- First gear of a 100:1 wheel drive, on the shaft of a small DC motor.
- Shaft: 2 mm steel, 11 mm long from the motor's mounting face, its end knurled to a mean 2.015 mm.
- It drives a 30-tooth acetal gear of module 0.5, pressure angle 20°, profile shift -0.3. The centre distance is 10 mm, and that gear lies 7.6 to 10.6 mm from the mounting face.
- Ratio: 3:1.
- Housing wall and screw heads fill the first 3.6 mm from the mounting face.
- About 6,000 rpm; at most some 4 mN m.
- Greased, closed housing.
- Two a year.

A 3:1 ratio against 30 teeth sets 10 teeth. So few would be badly undercut at 20°, so I shift the profile by +0.3. This matches the wheel's -0.3 and keeps the centre distance at 10 mm.

At 4 mN m the tooth force is only 4 / 2.5 = 1.6 N. What matters is the grip on the shaft. The root circle is 4.05 mm, which leaves 1 mm of metal round a 2 mm bore. Brass takes the press fit on the knurl and runs well against acetal.

The pinion is 5 mm long and sits flush with the shaft's end, 6 to 11 mm from the motor. It overlaps the 3 mm gear on both sides, so a small error in pressing does no harm. It is turned and reamed, then hobbed; the bore has a 0.3 mm lead-in.

The part in CadQuery (millimetres):

```python
"""Motor pinion. z = 0 is its end with the lead-in, 6 mm from the motor's mounting face; z points away from the motor."""

from math import acos, cos, pi, radians, sin, tan
import cadquery as cq

MODULE, SHIFT, BACKLASH, PRESSURE_ANGLE = 0.5, 0.3, 0.05, 20
MOTOR_TEETH = 10
MOTOR_PINION_L = 5
PIN_D = 2
LEAD_IN = 0.3


def tip_d(teeth, shift):
    return MODULE * (teeth + 2 + 2 * shift)


def gear_outline(teeth, shift):
    """Involute teeth, the first on +x."""
    alpha, pitch = radians(PRESSURE_ANGLE), MODULE * teeth / 2
    base, tip = pitch * cos(alpha), tip_d(teeth, shift) / 2
    root = tip - 2.25 * MODULE
    foot = max(base, root)
    middle = (foot + tip) / 2

    def polar(r, angle):
        return r * cos(angle), r * sin(angle)

    def flank(r, side, k=0):
        roll = acos(min(base / r, 1))
        half = (pi / 2 + 2 * shift * tan(alpha) - BACKLASH / MODULE) / teeth + tan(alpha) - alpha - tan(roll) + roll
        return polar(r, 2 * pi * k / teeth + side * half)

    outline = cq.Workplane("XY").moveTo(*flank(root, -1))
    for k in range(teeth):
        if root < foot:
            outline = outline.lineTo(*flank(foot, -1, k))
        outline = (
            outline.threePointArc(flank(middle, -1, k), flank(tip, -1, k))
            .threePointArc(polar(tip, 2 * pi * k / teeth), flank(tip, 1, k))
            .threePointArc(flank(middle, 1, k), flank(foot, 1, k))
        )
        if root < foot:
            outline = outline.lineTo(*flank(root, 1, k))
        outline = outline.threePointArc(polar(root, 2 * pi * (k + 0.5) / teeth), flank(root, -1, k + 1))
    return outline.close()


teeth = MOTOR_TEETH
shift = SHIFT
width = MOTOR_PINION_L
bore = PIN_D

result = (
    gear_outline(teeth, shift)
    .extrude(width)
    .faces("<Z")
    .workplane(origin=(0, 0, 0))
    .cskHole(bore, bore + 2 * LEAD_IN, 90)
)
```
